Two of these carry the crossing beam of a laser engraver, one at each end, and roll along the side rails. Heights count from the rail's centre, widths from the plate's upright middle line.

- Wheels: four on M5 axles, at ±37.5 mm and 30.2 mm above and below. Their mid-plane is 15.5 mm from the plate's face. The lower pair must move about 1 mm up or down to take out play, then stay put. Each axle carries up to 40 N.
- Motor: NEMA 17, axis 44 mm up. Boss 22 mm, four M3 threads on a 31 mm square.
- Beam: 20 x 40 mm on edge, with tapped M5 bores 85 and 105 mm up.
- Up to two 3 mm leads are tied at the rear edge, 78 mm up.
- The table is 55 mm below. At the end of travel a cross rail stands 51 mm from the middle line.
- 6,000 a year, left and right.

Everything here bolts to one plane, so a flat plate does it: 8 mm clear acrylic, laser cut, with the holes under 5.7 mm drilled. It is 100 mm wide and 162 high. Half the width is 50 mm, which just clears the cross rail. The lower edge is 42 mm down, 13 mm above the table.

The upper axles get close 5.2 mm holes and set the height. The lower ones get upright slots 5.7 x 7.7 mm, which give the 5 mm axles 1.35 mm each way. The axle nuts' friction then holds them.

A 23 mm hole clears the motor's boss, with 3.4 mm holes round it. Two 5.8 mm holes take the beam's screws, so it cannot turn.

The overhung wheels bend the plate: two axles at 40 N and 19.5 mm from its mid-plane make 1,560 N mm, under 2 MPa in an 8 mm section.

The waist narrows to 84 mm, and a 3.4 mm hole 8 mm from its edge takes the cable tie. Only that hole has no twin across the middle line, so the same plate turned over serves the other side.

The part in CadQuery (millimetres):

```python
"""Side plate."""

import cadquery as cq

GRID = 20
SLOT_MOUTH = 9.2
M3, M5 = 3, 5
CLEAR = {M3: 3.4, M5: 5.8}
PLATE_T = 8  # sheet sorted to 7.7 to 8.3, so that no screw bottoms
PLATE_R = 2
SIDE_W, SIDE_WAIST_W = 100, 84
SIDE_TOP, SIDE_BOTTOM = 120, -42  # heights on the side plate count from the rail's centre
SIDE_WAIST = (56, 63, 100, 107)  # the edge turns in, runs up, and turns out again
NOTCH_H = 5
SIDE_NOTCH_W = 50
CARRIAGE_TOP = 37
TOOL_HOLE_ROWS = (29, -53)  # holes in the tool carriage's plate, not in this one; here they only help to place the tie hole
AXLE_HOLE = 5.2  # drilled, for the upper axles
AXLE_SLOT_W, PRELOAD_TRAVEL = 5.7, 2  # the lower axles stand in slots, as narrow as the laser cuts them
WHEEL_D = 24
WHEEL_TREAD_W = 5.6  # over both crests; the flanks outside them lie at 45 degrees
Y_WHEELBASE = 75
MOTOR_HOLES = 31
MOTOR_BOSS_HOLE = 23
MOTOR_OFFSET = 44  # from the centre of the rail that the motor drives along
SIDE_TIE_Y = 78
BEAM_RISE = 95  # beam centre above side rail centre
WHEEL_LIFT = (WHEEL_D + WHEEL_TREAD_W - SLOT_MOUTH) / 2  # axle off the rail's face, with both flanks on the lips
AXLE_ROW = GRID + WHEEL_LIFT
TIE_HOLE_AT = CARRIAGE_TOP - TOOL_HOLE_ROWS[0]  # from the plate's edge
SIDES = (-1, 1)


def both_sides(half):
    """The right half of an outline, from the bottom up, and its mirror image."""
    return [*half, *[(-x, y) for x, y in reversed(half)]]


BEAM_HOLES = [(0, BEAM_RISE + s * GRID / 2) for s in SIDES]


def plate_blank(points):
    return cq.Workplane("XY").polyline(points).close().extrude(PLATE_T).edges("|Z").fillet(PLATE_R)


def axle_holes(plate, wheelbase):
    """Round holes for the upper axles, upright slots for the lower."""
    return (
        plate
        .pushPoints([(s * wheelbase / 2, AXLE_ROW) for s in SIDES])
        .hole(AXLE_HOLE)
        .pushPoints([(s * wheelbase / 2, -AXLE_ROW) for s in SIDES])
        .slot2D(PRELOAD_TRAVEL + AXLE_SLOT_W, AXLE_SLOT_W, 90)
        .cutThruAll()
    )


def motor_holes(plate, y):
    """The face for a NEMA 17 flange."""
    return (
        plate
        .center(0, y)
        .hole(MOTOR_BOSS_HOLE)
        .rarray(MOTOR_HOLES, MOTOR_HOLES, 2, 2)
        .hole(CLEAR[M3])
    )


widths = (SIDE_W, SIDE_WAIST_W, SIDE_WAIST_W, SIDE_W)
edge = [(SIDE_NOTCH_W / 2 - NOTCH_H, SIDE_BOTTOM + NOTCH_H), (SIDE_NOTCH_W / 2, SIDE_BOTTOM), (SIDE_W / 2, SIDE_BOTTOM),
        *[(w / 2, y) for w, y in zip(widths, SIDE_WAIST)], (SIDE_W / 2, SIDE_TOP)]

plate = plate_blank(both_sides(edge)).faces(">Z").workplane(origin=(0, 0, 0))
plate = axle_holes(plate, Y_WHEELBASE)
plate = (
    plate
    .pushPoints(BEAM_HOLES)
    .hole(CLEAR[M5])
    .pushPoints([(TIE_HOLE_AT - SIDE_WAIST_W / 2, SIDE_TIE_Y)])
    .hole(CLEAR[M3])
)
plate = motor_holes(plate, MOTOR_OFFSET)

result = plate
```
